The bottom of a floor-standing control console ties its four walls together and sits on a separate plinth, which is a 3 mm steel tray turned upside down, 480 mm deep and 800 mm wide. From the console's centre, the inner faces of the 2 mm walls lie 248 mm to front and rear and 408 mm to each side, and cables enter through the rear wall. The finished console weighs about 100 kg, someone may lean on it with 300 N at 1 m height, and soil dust must stay out; 20 are made yearly.

All cables use the rear wall, so the floor can be a closed sheet with nothing but its fixing holes, which keeps dust out.

I make it 496 x 816 mm, to fill the space between the walls, and weld the walls to its edges. It then also squares up the case. The material is 3 mm mild steel, which lies flat on the plinth and reaches only 8 mm past it on each side, so the weight goes almost straight down.

Four 6.6 mm holes, 380 mm apart in depth and 500 mm in width, take M6 screws from inside into threads in the plinth. Leaning gives 300 N x 1 m = 300 N m. Even without the console's own weight, that is 0.8 kN over the 380 mm, or 0.4 kN a screw, which three threads in the plinth's sheet can hold. The case lifts off the anchored plinth once the screws are out.

CAD program (CadQuery, mm):

```python
"""Console floor."""

import cadquery as cq

RAIL_T = 3
SHEET_T = 2
CONSOLE_D = 500
CONSOLE_W = 820

result = (
    cq.Workplane("XY")
    .rect(CONSOLE_D - 2 * SHEET_T, CONSOLE_W - 2 * SHEET_T)
    .extrude(RAIL_T)
    .cut(
        cq.Workplane("XY")
        .rarray(CONSOLE_D - 120, CONSOLE_W - 320, 2, 2)
        .circle(6.6 / 2)
        .extrude(RAIL_T)
    )
)
```
